If the cylinder that moves a truck's mast is unpinned, the mast could roll off the front of its rails. A stop on each leg has to catch it.

Measure from the leg plate's inner face, the rail's underside, and the mast's striking face at its normal end of travel.

- The leg plate is 25 mm thick and has one M16 thread, 40 mm below the rail and 39 mm ahead of the striking face.
- The rail's flange covers the first 45 mm inward of the plate. A weld fillet runs in the corner under it, between flange and plate.
- The striking face is to be met 62 mm inward and 15 mm below the rail, about 4 mm past normal travel. Welded frames vary, so this must be adjustable.
- The mast's front corner passes 5 mm above the rail's underside, and its base 102 mm inward.
- The ground side is free for 65 mm below the rail.
- Load: 1,830 kg rolling at 0.1 m/s, shared by two stops.
- 120 a year.

The stop takes 0.5 × 1,830 × 0.1² = 9 J between two, and only in service. A plain block is enough: S235 bar, 32 x 60 mm, sawn 80 mm long, chamfered on one edge, drilled and tapped.

One 17.5 mm hole runs through its length, 40 mm below the top, for a screw into the leg plate's thread. The blow lands 25 mm above that screw and would turn the block about it. Its flat top lies against the rail's flange and prevents this, so a second screw is not needed. A sharp upper edge at the plate would meet the weld in that corner, and the block would seat on neither face. This edge therefore has a chamfer of 12 mm at 45 degrees: it clears a fillet with legs of up to 10 mm, and leaves 33 mm of the top under the flange.

An M12 thread crosses the block 62 mm from the plate and 15 mm below the top. A bolt in it meets the mast, and turning it sets the 4 mm. About 10 mm of steel remain between the two holes.

At 80 mm long the block ends 22 mm short of the mast's base, and its top stays 5 mm under the passing corner.

The part in build123d (millimetres):

```python
"""Overrun stop. Its bolt stops the mast if the cylinder is unpinned; x = 0 lies on the M16 screw, y = 0 under the rail, z = 0 on the leg plate, with z inward."""

import math
from build123d import *

RIGHT, LEFT = SIDES = (-1, 1)
AHEAD = (1, 0, 0)
CLEAR = {3: 3.4, 4: 4.5, 5: 5.5, 6: 6.6, 8: 9, 10: 11, 12: 13.5, 16: 17.5, 20: 22, 24: 26}
WEB_Y = 580
RAIL = (200, 70, 25)
RAIL_Z = 225
RAIL_FOOT, RAIL_TOP = (RAIL_Z + s * RAIL[0] / 2 for s in SIDES)
STOP_AT = (1794, 85)
STOP_BLOCK = (32, 60, 80)
STOP_BOLT = (518, 110)
WELD_CHAMFER = 12  # clears the fillet between the rail's flange and the leg plate


def at_x(x):
    """Sketch plane with (y, z), facing ahead."""
    return Plane((x, 0, 0), (0, 1, 0), AHEAD)


def outline(*corners, on=Plane.XY):
    """A face through corners (u, v), or (u, v, radius) where they are rounded."""
    points, runs = [Vector(c[0], c[1]) for c in corners], []
    for k, (corner, here) in enumerate(zip(corners, points)):
        if len(corner) < 3 or not corner[2]:
            runs.append([here])
            continue
        back, onward = (points[k - 1] - here).normalized(), (points[(k + 1) % len(points)] - here).normalized()
        half = math.acos(back.dot(onward)) / 2
        reach, rise = corner[2] / math.tan(half), corner[2] / math.sin(half) - corner[2]
        runs.append([here + back * reach, here + (back + onward).normalized() * rise, here + onward * reach])
    edges = []
    for run, following in zip(runs, runs[1:] + runs[:1]):
        if len(run) == 3:
            edges.append(Edge.make_three_point_arc(*run))
        if (following[0] - run[-1]).length > 1e-6:
            edges.append(Edge.make_line(run[-1], following[0]))
    face = Face(Wire(edges))
    return on * (face if face.normal_at().Z > 0 else -face)


def panel(u0, u1, v0, v1, radius=0, on=Plane.XY):
    return outline((u0, v0, radius), (u1, v0, radius), (u1, v1, radius), (u0, v1, radius), on=on)


def boss(places, d, z0, z1, on=Plane.XY, mode=Mode.ADD):
    """Round features from z0 to z1 along the plane's normal."""
    with Locations(*[on.location * Pos(u, v, (z0 + z1) / 2) for u, v in places]):
        Cylinder(d / 2, abs(z1 - z0), mode=mode)


def drill(places, d, on=Plane.XY, depth=None, sink=None):
    """Holes through the piece, or to a depth below the plane; sink is a 90 degree countersink's diameter."""
    boss(places, d, *((-depth, 0) if depth else (-3000, 3000)), on, Mode.SUBTRACT)
    if sink:
        with Locations(*[on.location * Pos(u, v, -(sink - d) / 4) for u, v in places]):
            Cone(d / 2, sink / 2, (sink - d) / 2, mode=Mode.SUBTRACT)


with BuildPart() as stop:
    wide, high, reach = STOP_BLOCK
    extrude(panel(-wide / 2, wide / 2, -high, 0), reach)
    chamfer(stop.edges().filter_by(Axis.X).group_by(Axis.Y)[-1].sort_by(Axis.Z)[0], WELD_CHAMFER)
    drill([(0, STOP_AT[1] - RAIL_FOOT)], CLEAR[16])
    drill([(STOP_BOLT[1] - RAIL_FOOT, WEB_Y - STOP_BOLT[0])], 12, at_x(0))

result = stop.part
```
